A buoy stays switched off while a magnet, 12 mm across and 6 mm long, is held at the floor of a blind steel socket on its hull; behind the floor and shell lies a reed switch. The socket's bore is 19.6 mm wide and 20 mm deep, its rim is 28 mm across, and a 2.5 mm vent opens with its centre 6 mm above the floor. Design what carries the magnet: it must stay in during transport, come out by a wet gloved hand without tools, and stand salt and sun; 100 are needed a year.

The carrier must not screen the magnet or corrode in a steel bore, so it is turned from PVC. The magnet is glued into a 12.2 mm seat, 6 mm deep, flush with the tip. Left bare, its face would meet the salt water that enters by the vent, where a plated neodymium magnet rusts. The face is therefore coated with epoxy, which runs 2 mm out over the PVC to cover the joint as well. The coat is 0.3 mm thick at most, and so clears the floor by 0.2 mm.

The shank is 19.4 mm across and 19.5 mm long, so its shoulder lands on the socket's rim with the magnet 0.5 mm off the floor. A thread would be slow with gloves, and a plain push fit would depend on fractions of a millimetre. An O-ring of 16 x 2 mm holds it instead: the groove's root is 16 mm, which leaves 1.8 mm of radial room and squeezes the ring by 10%. The groove starts 9 mm from the tip, above the vent, so air can leave and the key neither springs back nor sucks tight.

The head is 30 mm across. A waist of 18 mm, 12 mm wide, gives fingers a 6 mm edge to pull on.

The part in CadQuery (millimetres):

```python
"""Key."""

import cadquery as cq

KEY_SHANK, KEY_REACH, KEY_HEAD, KEY_L = 19.4, 19.5, 30, 44
KEY_WAIST, KEY_WAIST_Z = 18, (25, 37)
KEY_GROOVE, KEY_GROOVE_Z = 16, (9, 11.7)  # for an O-ring 16 x 2, squeezed by 10%
MAGNET_L = 6
MAGNET_SEAT = 12.2  # the magnet is bedded in epoxy, and its face is coated with it, 0.3 thick at most


def round_piece(points):
    """A round piece, from the (radius, height) corners of its half section."""
    return cq.Workplane("XZ").polyline(points).close().revolve(360, (0, 0, 0), (0, 1, 0))


KEY_PROFILE = [(KEY_SHANK / 2 - 1, 0), (KEY_SHANK / 2, 1), (KEY_SHANK / 2, KEY_REACH), (KEY_HEAD / 2, KEY_REACH),
               (KEY_HEAD / 2, KEY_L - 2), (KEY_HEAD / 2 - 2, KEY_L)]

key = round_piece([(0, 0), *KEY_PROFILE, (0, KEY_L)])
for root, (low, high) in ((KEY_GROOVE, KEY_GROOVE_Z), (KEY_WAIST, KEY_WAIST_Z)):
    groove = round_piece([(root / 2, low), (KEY_HEAD, low), (KEY_HEAD, high), (root / 2, high)])
    key = key.cut(groove)
key = key.cut(cq.Workplane("XY").circle(MAGNET_SEAT / 2).extrude(MAGNET_L))

result = key
```
